On a push-to-connect air socket, the user grips and pulls this part to release the plug. Latched, it locks six balls in the plug's groove; empty, the raised balls hold it back. Depths are from the socket's front face.

- It slides on an 18.8 mm barrel.
- Balls: 3.175 mm, at 6.6. Their centres lie at radius 8.64 when raised, on a 14.1 mm collar, and must be held at about 7.9 when latched. To let the plug go, they must rise over its 14.2 mm shoulder, to radius 8.69.
- Front stop: a ring of 1.1 mm wire at 3.5, 20.0 across.
- Rear stop and guide: a cup 23.2 across, front edge at 13.8. The sleeve must overlap it at both ends of travel.
- A spring inside the cup pushes the sleeve forward with 10 to 13 N. Its front end lies at 11.3 when the socket is empty, and it may widen to 22.2.
- Hand pull up to 45 N, with oily gloves.
- At most 28 mm across.
- 100,000 a year.

Balls roll and press on the bore, so the sleeve is 16MnCr5, turned from tube, case-hardened and chromed.

A 19.0 mm land, 3 mm long, runs on the barrel and covers the latched balls. Being cylindrical, it gives them no slope to push it back on. Ahead of it a 30° ramp rests on the raised balls. When they are free to drop, the ramp presses them in and the sleeve moves 3.8 mm forward, until the same ramp meets the stop ring. The front rim is bored 21 mm to clear that ring.

Behind the land, a 22.2 mm room takes the spring. The skirt is bored 23.4 mm for the cup, and its inner shoulder meets the cup's edge 0.6 mm behind the sleeve's empty position. That lets the balls rise clear of the plug.

At 25 mm outside, the skirt's wall is 0.8 mm. Three vee grooves and a shallow waist give the glove a hold.

The model, in CadQuery:

```python
"""Sleeve, along z: its front rim is at z = 0, its rear toward -z.

A name in _AT is a depth behind the socket's front face, with the socket empty; the rim then lies 3.4 mm behind that face.
Outlines are lists of (diameter, z).
"""

from math import radians, tan
import cadquery as cq

PLAY, EDGE, SLOPE = 0.1, 0.2, tan(radians(30))
PLUG_SHOULDER_D = 14.2
NOSE_D = 18.8
BALL_D = 3.175
BALL_AT = 6.6
COLLAR_D = PLUG_SHOULDER_D - PLAY
BALL_R = (COLLAR_D + BALL_D) / 2
SLEEVE_AT, SLEEVE_L, SLEEVE_D, SLEEVE_CHAMFER = 3.4, 16, 25, 0.3
RIM_D, RIM_L, RIM_BORE = 24, 2, 21
GRIPS, GRIP_FIRST, GRIP_PITCH, GRIP_W, GRIP_DEPTH = 3, 3.9, 1, 0.6, 0.2
WAIST_FROM, WAIST_TO, WAIST_DEPTH = 6.8, 9, 0.5
LAND_D, LAND_END_AT = NOSE_D + 2 * PLAY, 11.3  # the land covers the latched balls
SPRING_ROOM_D, SKIRT_AT, SKIRT_BORE = 22.2, 13.2, 23.4  # the spring widens as it closes
LAND_AT = BALL_AT + BALL_D + (BALL_R - LAND_D / 2) / SLOPE  # its 30 degree ramp lies on the raised balls


def vee(d, z, width, depth):
    """A vee groove in an outline."""
    return [(d, z + width / 2), (d - 2 * depth, z), (d, z - width / 2)]


WAIST_D = SLEEVE_D - 2 * WAIST_DEPTH
SLEEVE_OUTSIDE = [
    (RIM_D - 2 * SLEEVE_CHAMFER, 0), (RIM_D, -SLEEVE_CHAMFER), (RIM_D, -RIM_L), (SLEEVE_D, -RIM_L - (SLEEVE_D - RIM_D) / 2 / SLOPE),
    *[p for i in range(GRIPS) for p in vee(SLEEVE_D, -GRIP_FIRST - i * GRIP_PITCH, GRIP_W, GRIP_DEPTH)],
    (SLEEVE_D, -WAIST_FROM), (WAIST_D, -WAIST_FROM - WAIST_DEPTH / SLOPE), (WAIST_D, -WAIST_TO + WAIST_DEPTH / SLOPE), (SLEEVE_D, -WAIST_TO),
    (SLEEVE_D, SLEEVE_CHAMFER - SLEEVE_L), (SLEEVE_D - 2 * SLEEVE_CHAMFER, -SLEEVE_L)]
SLEEVE_RAMP = [
    (RIM_BORE + 2 * SLEEVE_CHAMFER, 0), (RIM_BORE, -SLEEVE_CHAMFER), (RIM_BORE, SLEEVE_AT - LAND_AT + (RIM_BORE - LAND_D) / 2 / SLOPE),
    (LAND_D, SLEEVE_AT - LAND_AT), (LAND_D, SLEEVE_AT - LAND_END_AT)]
SLEEVE_SKIRT = [
    (SPRING_ROOM_D - 2 * EDGE, SLEEVE_AT - LAND_END_AT), (SPRING_ROOM_D, SLEEVE_AT - LAND_END_AT - EDGE),
    (SPRING_ROOM_D, SLEEVE_AT - SKIRT_AT), (SKIRT_BORE, SLEEVE_AT - SKIRT_AT), (SKIRT_BORE, PLAY - SLEEVE_L), (SKIRT_BORE + 2 * PLAY, -SLEEVE_L)]

outside = SLEEVE_OUTSIDE
inside = SLEEVE_RAMP + SLEEVE_SKIRT

# down the outside, back up the inside
section = [(d / 2, z) for d, z in outside + inside[::-1]]

result = cq.Workplane("XZ").polyline(section).close().revolve(360, (0, 0, 0), (0, 1, 0))
```
